The 1 mm deck that carries a fan motor is too soft by itself, so a stiffener under it has to take the motor's screws and bring the load out to the deck's edges. From the motor's axis and the deck's underside, the motor has four M5 threads on a 58 mm circle at 45° to the deck's sides, the deck has 4.1 mm holes at ±164 mm along and ±37 mm across, and its surrounding flanges stand 353 mm apart inside, with a 1 mm bend radius, and reach 37 mm down. Motor and wheel weigh about 4.4 kg and turn at 1,400 rpm, cable ties come through the deck from 110 mm off the axis on one side, filter air must pass freely below the flanges, and 4,000 pieces a year are wanted for clean air of 5 to 40 °C.

A channel gives the deck a backbone inside its own depth. It is folded from laser-cut galvanised steel, 1.5 mm thick, 100 mm wide and 348 mm long, with 32 mm flanges pointing down.

Motor and wheel put 43 N at the middle of a 328 mm span between rivets. The section has I about 21,700 mm⁴, so it sags 43 x 328³/(48EI) = 0.007 mm. A flat strip of the same width and thickness, with 28 mm⁴, would sag over 5 mm on its own.

The flat back lies against the deck, and the M5 screws clamp both sheets to the motor. Their heads sit between the flanges, 23 mm clear of the nearer one, with room for a driver. The flanges end 5 mm above the deck's rim, so they take no height from the air below. At 348 mm the ends stop 1.5 mm short of the deck's bends, so the back lies flat. Four steel rivets fix it, 10 mm from the ends.

The part in build123d (millimetres):

```python
"""Motor mount."""

from build123d import *

PLATE_T = 1.5
STEEL_RIVET_HOLE = 4.1
M5_HOLE = 5.5
ROTOR_PCD = 116
STATOR_PCD = 58
MOUNT_L, MOUNT_W, MOUNT_FLANGE = 348, 100, 32
MOUNT_RIVETS = [(x, y) for x in (-164, 164) for y in (-37, 37)]


def turned(points, angles):
    return [tuple(Vector(point).rotate(Axis.Z, angle))[:2] for angle in angles for point in points]


DIAGONALS = (45, 135, 225, 315)
ROTOR_SCREWS, STATOR_SCREWS = (turned([(pcd / 2, 0)], DIAGONALS) for pcd in (ROTOR_PCD, STATOR_PCD))


def folded(points, t, radius=None):
    """The section of a sheet along its middle line."""
    with BuildSketch() as section:
        with BuildLine():
            FilletPolyline(*points, radius=radius or 1.5 * t)
        trace(line_width=t)
    return section.sketch


def channel(width, height, t, lip=0):
    """A section with its back on top and its legs down; the lips turn outward, or inward if negative."""
    leg = (width - t) / 2
    half = [(leg, -t / 2), (leg, -height)]
    if lip:
        half[1:] = [(leg, t / 2 - height), (width / 2 + lip, t / 2 - height)]
    return folded([(-x, y) for x, y in reversed(half)] + half, t)


def holes(points, d):
    with Locations(*points):
        Hole(d / 2)


with BuildPart() as mount:
    with BuildSketch(Plane.YZ):
        add(channel(MOUNT_W, MOUNT_FLANGE, PLATE_T))
    extrude(amount=MOUNT_L / 2, both=True)
    holes(STATOR_SCREWS, M5_HOLE)
    holes(MOUNT_RIVETS, STEEL_RIVET_HOLE)

result = mount.part
```
